Between the jaws of a small air gripper lies a greased chamber, which needs a lid against dust. A fitter takes the lid off to renew the grease.

The body has a recess for it, 28 mm across and 1.5 deep, and nothing may stand above the body's face, since fingers can pass over it. In the recess's floor are three M2 threads on a 21 mm circle, at 60, 180 and 300 degrees.

Three jaw necks, 7.98 wide, come up through the recess at 0, 120 and 240 degrees. Their inner ends move between radius 8 and 12.1. Below, a cam rises to 0.3 under the recess's floor. The lid carries no working load. 2,000 a year, dry indoor hall.

With no load to carry, a flat plate will do. I laser-cut it from 1.5 mm stainless 304, which fills the recess flush and needs no coating against rust, then countersink and tumble it.

At 27.5 mm across it drops in with 0.25 mm all round. Three notches, 8.6 mm wide, clear the jaw necks by 0.3 mm at each side. They end at radius 7, which keeps 1 mm ahead of a closed jaw.

The three holes are 2.4 mm, countersunk to 4.4 mm, so M2 countersunk heads sit flush with the face. The countersink is 1 mm deep and leaves 0.5 mm of straight hole. The underside stays flat, because the cam comes within 0.3 mm of it.

The part in CadQuery (millimetres):

```python
"""Cover."""

import cadquery as cq

jaw_count = 3
jaw_angles = [360 / jaw_count * k for k in range(jaw_count)]
bolt_angles = [a + 180 / jaw_count for a in jaw_angles]
cover_d = 27.5
cover_t = 1.5
notch_r, notch_w, notch_corner = 7, 8.6, 0.5
screw_circle = 21
m2_clear = 2.4
m2_sink = 4.4

notch = (
    cq.Workplane("XY")
    .box(cover_d, notch_w, cover_t, centered=(False, True, False))
    .edges("|Z")
    .fillet(notch_corner)
    .translate((notch_r, 0, 0))
)

cover = cq.Workplane("XY").circle(cover_d / 2).extrude(cover_t)
for angle in jaw_angles:
    cover = cover.cut(notch.rotate((0, 0, 0), (0, 0, 1), angle))

cover = (
    cover.faces(">Z")
    .workplane(origin=(0, 0, cover_t))
    .polarArray(screw_circle / 2, bolt_angles[0], 360, jaw_count)
    .cskHole(m2_clear, m2_sink, 90)
)

result = cover
```
